A belt-driven shaft in a small gearbox turns a pinion that overhangs outside it and pulls a machine along a rack.

Positions run along the axis from the box's mounting face; negative is outside.

- Bearings: two 6202, bore 15 mm, at 3 to 14 mm and 46 to 57 mm.
- Pinion: bore 15 mm, from -43 to -9 mm, with a 5 mm keyway. Its teeth are centred at -33 mm, pitch radius 23.9 mm, helix 19.5 degrees.
- A loose sleeve fills -9 to 3 mm.
- A washer, 20 mm across with a 6.4 mm hole, bridges the bore at the pinion's outer face and must clamp the pinion.
- Pulley: aluminium, bore 17 mm, from 17 to 45 mm, with a 5 mm keyway.
- A 1 mm shim lies between the pulley and the second bearing.
- Tooth force: 560 N running, 1,600 N peak, both ways, at up to 170 rpm.
- 240 a year.

The overhung pinion decides the material. At the first bearing's face the lever is 36 mm. With the helix's side forces, the 1,600 N peak gives about 68 N m, or 205 MPa in a 15 mm shaft. With torsion that makes about 228 MPa, close to the yield point of mild steel, so I use 42CrMo4.

The shaft is turned from both ends. All seats are then ground between centres in one set-up, so they run true to each other. The pinion's seat is f6, which leaves up to 0.045 mm of play in an H7 bore, so the pinion itself can sit about 0.02 mm off centre. A 20 mm collar from 14 to 17 mm locates the first bearing on one side and the pulley on the other.

An M6 thread in the outer end clamps washer, pinion, sleeve and bearing against that collar. The shaft stops 0.5 mm short of the pinion's face, so the washer presses on the pinion and not on the shaft.

Both keyseats are 5 mm wide. The pinion's is 20 mm long. The pulley's is 25 mm, to spread the load in soft aluminium.

The grinding shapes the ends and the corners. Each end has a 60 degree centre. The one at the mouth of the M6 thread is 8 mm wide, so that its cone lies outside the thread, and it leaves 10.3 of the thread's 12 mm. The corner at 14 mm is close to where the bending peaks, and left sharp it could start a crack. It has a 0.5 mm radius, which clears the 0.6 mm corner of the 6202. The corners at 17 and 45 mm have relief grooves 1 mm wide and 0.2 mm deep, so that pulley and shim seat squarely. Each groove has a 0.2 mm radius at its shoulder, because the one at 17 mm still carries the torque and much of the bending. The shim lies over the other groove and can sit about 0.2 mm off centre, which does no harm at 170 rpm.

The model, in CadQuery:

```python
"""Pinion shaft."""

import cadquery as cq

PITCH = {3: 0.5, 4: 0.7, 5: 0.8, 6: 1, 8: 1.25, 12: 1.75, 24: 3}
CORE = {3: 2.5, 4: 3.3, 5: 4.2, 6: 5, 8: 6.8, 12: 10.2, 24: 21}
LEAD_IN = 0.5
RACK_W = 20
BOX_FLOOR = 14
BOX_H = 46
PULLEY_Z = 17
PULLEY_L = 28
PULLEY_BORE = 17
PINION_Z = -33
BEARING_6202 = (15, 35, 11, 21.4)
SHAFT_END, SHAFT_TOP = PINION_Z - RACK_W / 2 + 0.5, BOX_H + BEARING_6202[2]
KEY_W = 5
KEY_L = 20
PULLEY_KEY_L = 25
KEY_SEAT = 3
ROOT_R = 0.5  # clears the 0.6 corner of the 6202
GROOVE_W, GROOVE_T = 1, 0.2  # relief for the grinding wheel
SHAFT_KEYS = {"Key": (BEARING_6202[0], -24, KEY_L), "Pulley key": (PULLEY_BORE, PULLEY_Z + PULLEY_L / 2, PULLEY_KEY_L)}


def rod(d, z0, z1):
    return cq.Workplane("XY", origin=(0, 0, z0)).circle(d / 2).extrude(z1 - z0)


def tap(body, face, d, depth):
    """Blind threads, drilled three pitches deeper."""
    body = body.faces(face).workplane().hole(CORE[d], depth + 3 * PITCH[d])
    return body.faces(face).workplane().hole(d, depth)


def keyseat(d, z, length=KEY_L):
    """Seat for a DIN 6885 key on the +x side of a shaft."""
    return cq.Workplane("YZ", origin=(d / 2 - KEY_SEAT, 0, z)).slot2D(length, KEY_W, 90).extrude(KEY_W)


def shaft_steps():
    """Diameter and ends of each step: pinion seat f6, bearing seat m5, collar, groove, pulley seat f6, groove, bearing seat m5."""
    bore, _, width, _ = BEARING_6202
    first, last = PULLEY_BORE - 0.02, bore + 0.01  # the seats that begin with a groove
    levels = [SHAFT_END, BOX_FLOOR - width, BOX_FLOOR, PULLEY_Z, PULLEY_Z + GROOVE_W, PULLEY_Z + PULLEY_L, PULLEY_Z + PULLEY_L + GROOVE_W, SHAFT_TOP]
    return list(zip((bore - 0.02, bore + 0.01, 20, first - 2 * GROOVE_T, first, last - 2 * GROOVE_T, last), levels, levels[1:]))


shaft = cq.Workplane("XY")
for step in shaft_steps():
    shaft = shaft.add(rod(*step))
shaft = shaft.combine()
shaft = shaft.faces("<Z or >Z").edges().chamfer(LEAD_IN)
for z, radius in ((BOX_FLOOR, ROOT_R), (PULLEY_Z, GROOVE_T), (PULLEY_Z + PULLEY_L, GROOVE_T)):  # inner corners
    rims = shaft.edges(cq.selectors.BoxSelector((-1, -1, z - 0.1), (1, 1, z + 0.1)))
    shaft = rims.edges(cq.selectors.RadiusNthSelector(0)).fillet(radius)
for key in SHAFT_KEYS.values():
    shaft = shaft.cut(keyseat(*key))
shaft = tap(shaft, "<Z", 6, 12)
for end, mouth in (("<Z", 8), (">Z", 5.3)):  # centres for grinding, the first wider than the thread
    shaft = shaft.faces(end).workplane().cskHole(2.5, mouth, 60, depth=5.5)

result = shaft
```
